The front end of a plastic hood rests on a steel channel, and the channel needs a support near each end. Design that support.

It stands on the flat top of a steel arch, 8 mm thick, which has a countersunk hole for an M5 screw from below. The channel's underside is 169.5 mm above that face. The channel is 1.5 mm thick and 27 mm wide inside, its flanges hang 16.5 mm down around your part, and it has a 7 mm hole right above the one in the arch. One M5 screw, 12 mm long, comes down through the 3 mm hood and the channel.

Somebody may lean on the hood with 300 N, straight above one support. The hood comes off for service, so the upper joint is undone often. An aerial stands 50 mm away; otherwise there is space. 400 a year, indoors.

The height is given, so what remains is the section and the ends. I take round aluminium bar of 16 mm, 6061-T6, faced to 169.5 mm. Round bar needs no turning along its length and no alignment when it is screwed down.

300 N on 201 mm² is only 1.5 MPa, so strength doesn't set the diameter. 16 mm gives the channel a seat well beyond its 7 mm hole, leaves 5.5 mm of wall round an M5 thread, and stands 5.5 mm clear of the flanges on each side.

Both ends have the same M5 thread, 15 mm deep, so the pillar can't be fitted upside down. The upper screw reaches 7.5 mm into it, after hood and channel; a 20 mm screw from below reaches 12 mm. Small chamfers on the rims keep burrs off the two seats.

The model, in build123d:

```python
"""Hood pillar."""

from build123d import *

FLIP = Rot(180, 0, 0)
LEAD_IN = 0.5
PITCH = {3: 0.5, 4: 0.7, 5: 0.8, 6: 1, 8: 1.25, 10: 1.5, 12: 1.75}
WALL = 3
HOOD_TOP = 287
CASTER_H = 105
ARCH_T = 8
THIN_T = 1.5
PILLAR_Z, PILLAR_THREAD = CASTER_H + ARCH_T, 15
PILLAR_L = HOOD_TOP - WALL - THIN_T - PILLAR_Z
PILLAR = ([(16, 0, PILLAR_L)], [])
HIGH = (Align.CENTER, Align.CENTER, Align.MAX)


def half_section(outside, inside, edge=LEAD_IN):
    """(r, z) round a turned piece, given as steps (diameter, from, to); each outer corner gets a lead-in chamfer."""
    bottom, top = outside[0][1], outside[-1][2]
    bore = [(d / 2, z) for d, *ends in inside for z in ends]
    if not inside or inside[0][1] > bottom:
        bore = [(0, bottom), (0, inside[0][1] if inside else top)] + bore
    if inside and inside[-1][2] < top:
        bore += [(0, inside[-1][2]), (0, top)]
    sharp = [Vector(d / 2, z) for d, *ends in outside for z in ends] + [Vector(p) for p in reversed(bore)]
    points = []
    for before, here, after in zip(sharp[-1:] + sharp, sharp, sharp[1:] + sharp[:1]):
        if edge and here.X > 0 and (here - before).cross(after - here).Z > 0:
            points += [here + (other - here).normalized() * edge for other in (before, after)]
        else:
            points.append(here)
    return [(p.X, p.Y) for p in points]


def lathe_sketch(outside, inside=(), edge=LEAD_IN):
    with BuildSketch(Plane.XZ) as sketch:
        Polygon(*half_section(outside, inside, edge), align=None)
    return sketch.sketch


def bores(places, diameter, depth):
    """Holes that run down the z axis of each place."""
    with Locations(*places):
        Cylinder(diameter / 2, depth, align=HIGH, mode=Mode.SUBTRACT)


def tapped(places, thread, depth):
    """Blind threads, drilled three pitches deeper."""
    bores(places, thread, depth)
    bores(places, round(thread - PITCH[thread] + 0.01, 1), depth + 3 * PITCH[thread])


with BuildPart() as pillar:
    revolve(lathe_sketch(*PILLAR), Axis.Z)
    tapped([FLIP, Pos(0, 0, PILLAR_L)], 5, PILLAR_THREAD)

result = pillar.part
```
